The outer segment of a prosthetic thumb has to meet the pads of two fingers and grip a smooth bottle. All sizes are from the axis of its one joint.

It turns through 90° on the thumb's lower segment, which offers a web 6 mm wide and 14 deep, and a stop face 8 mm below the axis, tilted 18° and higher at the back. The joint pin is a 4.9 mm snap pin, 17.6 long, with a keyed head of 6.5 × 4.7 × 1.5 and barbs 2 mm from its other end.

The finger pads press about 36 mm out with 15 N. A 0.8 mm tendon arrives on the gripping side, 5 to 6 mm in front of the axis, and has to be tied here; about 130 N reaches it at the hardest pull. An elastic band comes up the back from a post 8.5 mm below the axis.

Expect sweat and knocks. One per hand, twelve hands a year.

I make it a fork with a curled pad, 44 mm from axis to end, so the fingers press 8 mm short of the end. The gripping face curves forward from 7 mm to about 15 mm in front of the axis.

The fork's slot is 6.6 mm wide, which leaves cheeks of about 5.5 mm for the pin, its keyed head and its barbs. A heel behind the pin lands on the stop face.

The tendon is tied round a bar in a recess, 3.5 mm wide, 2.4 mm thick and 6.6 mm long. Taken as fixed at both ends, it sees 130 × 6.6 / 8 = 107 N mm on a section modulus of 4.9 mm³, or 22 MPa. Printed PLA takes that. A window beyond the bar lets the line come round.

It prints on its back with the fork upright. Bare PLA has a friction of only about 0.3 on a bottle, so the pad is dipped in rubber paint, which gives 0.8. Fork and recess are masked.

The model, in CadQuery:

```python
"""Thumb tip."""

import math
import cadquery as cq

JOINT_R = 7  # pin to the gripping face, and to the back of the web
BACK = 9.5  # pin to the back of a digit
FORK_W, FORK_DEPTH = 6.6, 8.4
HEEL_STOP = 8
HEEL_SLOPE = 18
STOP_START = 2.5
HEEL_END = 7.4
RECESS_FLOOR, BAR_T = 2.8, 2.4
THUMB_BAR = 13
BAR_W = 3.5
WINDOW_W = 2.6
POST_D = 3.2
POST_FAR = 10.5
LANE_END = 15
POST_LIP, POST_LEAN = 0.5, 0.7
BAND_T = 1.2
THUMB_TIP_ROWS = [(-9, 8.8, -7.5, 10, 2.6, 2.7), (2, 8.8, -7.5, 10, 2.6, 2.7), (10, 8.6, -7.4, 10, 2.5, 2.5), (18, 8.8, -7.3, 10.2, 2.3, 2.4), (24, 8.5, -7.6, 7.8, 2.2, 2.3),
                  (30.5, 7.6, -10, 3.2, 2.2, 2.2), (37, 6.4, -13.4, -2.6, 2.1, 2.1), (41.5, 4.8, -15.2, -6.4, 2, 2), (43.3, 2.8, -14.6, -9.4, 2, 2), (44, 0.8, -13, -11.4, 2, 2)]
THUMB_PIN = (5.2, 17.6)
PIN_HEAD_T = 1.5
PIN_WING = 0.8
PIN_END_PLAY = 0.15
BARB = 0.35
BARB_L = 2
BARB_ROOM = 0.25


def sin(a):
    return math.sin(math.radians(a))


def cos(a):
    return math.cos(math.radians(a))


def outline(row, angle):
    """A point of the section (z, half width, y0, y1, front fullness, back fullness); fullness 2 is an ellipse."""
    z, half, y0, y1, front, back = row
    n = back if sin(angle) > 0 else front
    r = (abs(cos(angle)) ** n + abs(sin(angle)) ** n) ** (-1 / n)
    return cq.Vector(half * r * cos(angle), (y0 + y1) / 2 + (y1 - y0) / 2 * r * sin(angle), z)


def between(rows, z):
    """The row at z, on curves that pass through the given rows and never overshoot them."""
    rates = [[(v - u) / (b[0] - a[0]) for u, v in zip(a, b)] for a, b in zip(rows, rows[1:])]
    slopes = [rates[0], *([2 * p * q / (p + q) if p * q > 0 else 0 for p, q in zip(a, b)] for a, b in zip(rates, rates[1:])), rates[-1]]
    k = max(i for i in range(len(rows) - 1) if i == 0 or rows[i][0] <= z)
    h = rows[k + 1][0] - rows[k][0]
    t = (z - rows[k][0]) / h
    return (z, *[(1 + 2 * t) * (1 - t) ** 2 * a + t * (1 - t) ** 2 * h * p + t * t * (3 - 2 * t) * b + t * t * (t - 1) * h * q
                 for a, b, p, q in zip(rows[k], rows[k + 1], slopes[k], slopes[k + 1])][1:])


def skin(rows, points=32):
    """A smooth solid through the sections."""
    angles = [270 + 360 * k / points for k in range(points)]
    wires = []
    for row in rows:
        edge = cq.Edge.makeSpline([outline(row, a) for a in angles], periodic=True, parameters=list(range(points + 1)))
        wires.append(cq.Wire.assembleEdges([edge]))
    return cq.Workplane(obj=cq.Solid.makeLoft(wires))


def block(x, y, z):
    """A box between the given limits."""
    return cq.Workplane().box(x[1] - x[0], y[1] - y[0], z[1] - z[0], centered=False).translate((x[0], y[0], z[0]))


def pin_seat(pin, entry=3):
    """The room of a snap pin along x: its hole, the keyed pocket of its head at +x, and the pocket in which its barbs open."""
    hole, length = pin
    head, barb = length / 2 - PIN_HEAD_T, -length / 2 + BARB_L + PIN_END_PLAY
    wide, room = hole / 2 + PIN_WING, hole / 2 + BARB + BARB_ROOM
    return (
        cq.Workplane("YZ", origin=(barb, 0, 0)).circle(hole / 2).extrude(head - barb)
        .union(block((head, length / 2 + entry), (-wide, wide), (-hole / 2 - 0.1, hole / 2 + 0.1)))
        .union(cq.Workplane("YZ", origin=(-length / 2 - 2, 0, 0)).circle(room).extrude(barb + length / 2 + 2))
    )


def band_post(z, lip):
    """A post on the back of a joint; its lip leans along z and keeps the band on."""
    post = cq.Workplane("XZ", origin=(0, JOINT_R - 1, z)).circle(POST_D / 2).extrude(-1 - BAND_T)
    head = (
        cq.Workplane("XZ", origin=(0, JOINT_R + BAND_T, z))
        .circle(POST_D / 2)
        .workplane(offset=JOINT_R + BAND_T - BACK)
        .center(0, POST_LEAN * lip)
        .circle(POST_D / 2 + POST_LIP)
        .loft()
    )
    return post.union(head)


def heel(along, out):
    return along * cos(HEEL_SLOPE) + out * sin(HEEL_SLOPE), along * sin(HEEL_SLOPE) - out * cos(HEEL_SLOPE)


rows = THUMB_TIP_ROWS
bar = THUMB_BAR
pin = THUMB_PIN

steps = [rows[0][0] + (rows[-4][0] - rows[0][0]) * k / 11 for k in range(11)]
tip = skin([*(between(rows, z) for z in steps), *rows[-4:]], 24)

# Side view: round cheeks, a heel behind, flats on the back and along the recess
cheek = 225 + HEEL_SLOPE / 2
side = (
    cq.Workplane("YZ")
    .moveTo(*heel(0, JOINT_R))
    .lineTo(*heel(STOP_START, HEEL_STOP))
    .lineTo(*heel(HEEL_END, HEEL_STOP))
    .lineTo(BACK, 60)
    .lineTo(-20, 60)
    .lineTo(-20, bar + BAR_W + 1)
    .lineTo(-JOINT_R, bar + BAR_W + 1)
    .lineTo(-JOINT_R, 0)
    .threePointArc((JOINT_R * cos(cheek), JOINT_R * sin(cheek)), heel(0, JOINT_R))
    .close()
    .extrude(12, both=True)
)
tip = tip.intersect(side)

# The slot for a web and the lane of its band
inner = (-FORK_W / 2, FORK_W / 2)
tip = tip.cut(block(inner, (-JOINT_R - 1, 30), (-12, FORK_DEPTH))).cut(block(inner, (JOINT_R, 30), (0, LANE_END)))

# Recess, with the bar round which the tendon is tied
tip = (
    tip.cut(block(inner, (-9, -RECESS_FLOOR), (0, bar)))
    .cut(block(inner, (BAR_T - JOINT_R, -RECESS_FLOOR), (0, bar + BAR_W)))
    .cut(block(inner, (-9, -RECESS_FLOOR), (bar + BAR_W, bar + BAR_W + WINDOW_W)))
)

tip = tip.cut(pin_seat(pin).rotate((0, 0, 0), (0, 0, 1), 180))
tip = tip.union(band_post(POST_FAR, 1))

result = tip
```
